A bay of position sensors in a 240 mm long motor section needs a cover flush with the housing's rim, 1.5 mm above the seat. Taking x across from the track's centre line and y along from the section's middle, the rim ends at x = 99.8 mm, the motor's deck begins at 125.3 mm, and the seat has M2 threads at x = 103.5 mm, y = ±30 and ±90 mm. Sensors sit every 15 mm along x = 109.25 mm, from y = -112.5 to 112.5 mm, and read a magnetic scale 7 mm wide that passes 2 mm above the rim at 2 m/s; an adhesive film, 15 mm wide and 0.25 mm thick, is to lie flush along the inner edge, and four 3 mm light pipes press in at x = 120.5 mm, y = -46, -53, -60 and -67 mm; indoor use, 300 a year.

Moving magnets over solid metal raise eddy currents, which would delay the sensors' reading. The lid is therefore open above them: five windows, 7 mm wide, along the sensor row. The film seals them, so it lies in a rebate 15.2 mm wide and 0.25 mm deep.

The windows stop at four bridges, each 6 mm wide, beside the screws. A countersunk M2 head reaches x = 105.74 mm and the windows start at 105.75 mm, so without the bridges the heads would sit on a bare edge. The bridges fall midway between sensors. The heads also end up under the film.

I rout it from 1.5 mm 6061 sheet and anodise it; the 2.5 mm window corners suit a small cutter. The plate is 25 x 239.6 mm, which leaves 0.2 mm at each end. The light holes lie outside the film, on the negative-y half only, so this lid has a hand.

CAD program (CadQuery, mm):

```python
"""Mirrored straight lid."""

import cadquery as cq

MODULE = 240
JOINT_GAP = 0.2
EDGE_BREAK = 0.2
METRIC = {2: (0.4, 2.4, 3.8, 2, 4.48), 2.5: (0.45, 2.9, 4.5, 2.5, 5.6), 3: (0.5, 3.4, 5.5, 3, 6.72),
          4: (0.7, 4.5, 7, 4, 8.96), 5: (0.8, 5.5, 8.5, 5, 11.2)}
R_LID = 100
R_DECK = 125
R_RIM = R_LID - JOINT_GAP
COVER_WIDTH, COVER_T, LID_T = 15, 0.25, 1.5
R_REBATE = R_LID + COVER_WIDTH + JOINT_GAP
R_LID_SCREW = 103.5
S_LID_SCREWS = (30, 90)
LID_WINDOW, LID_BRIDGE, LID_END, LID_CORNER = 7, 6, 3, 2.5
R_LIGHT, LIGHTS, LIGHT_PITCH = 120.5, 4, 7
LIGHT_HOLE = 3
T_LIGHTS = [(k - (LIGHTS - 1) / 2) * LIGHT_PITCH for k in range(LIGHTS)]
S_LIGHT = 56.5
R_SCALE_SCREWS = (103.5, 115)
R_SCALE = sum(R_SCALE_SCREWS) / 2


def lid_screws():
    return [(R_LID_SCREW, side * s) for side in (-1, 1) for s in S_LID_SCREWS]


def lights(hand):
    return [(R_LIGHT, hand * S_LIGHT + t) for t in T_LIGHTS]


def level(z):
    return cq.Workplane("XY", origin=(0, 0, z))


def band(r0, r1, height, z=0, trim=JOINT_GAP):
    """A module's plan between two radii, set back from both of its ends by trim."""
    return level(z).moveTo((r0 + r1) / 2, 0).rect(r1 - r0, MODULE - 2 * trim).extrude(height)


def lid_windows():
    """Over the Hall sensors, where the scale would raise eddy currents in metal."""
    return (
        band(R_SCALE - LID_WINDOW / 2, R_SCALE + LID_WINDOW / 2, LID_T, trim=LID_END)
        .cut(
            level(0)
            .pushPoints([(R_SCALE, s) for _, s in lid_screws()])
            .rect(2 * LID_WINDOW, LID_BRIDGE)
            .extrude(LID_T)
        )
        .edges("|Z")
        .fillet(LID_CORNER)
    )


mirrored = True

result = (
    band(R_LID, R_DECK, LID_T)
    .cut(band(R_RIM, R_REBATE, -COVER_T, z=LID_T, trim=0))
    .faces(">Z")
    .edges()
    .chamfer(EDGE_BREAK)
    .cut(lid_windows())
    .copyWorkplane(level(LID_T - COVER_T))
    .pushPoints(lid_screws())
    .cskHole(METRIC[2][1], METRIC[2][4], 90)
    .copyWorkplane(level(LID_T))
    .pushPoints(lights(-1 if mirrored else 1))
    .hole(LIGHT_HOLE)
)
```
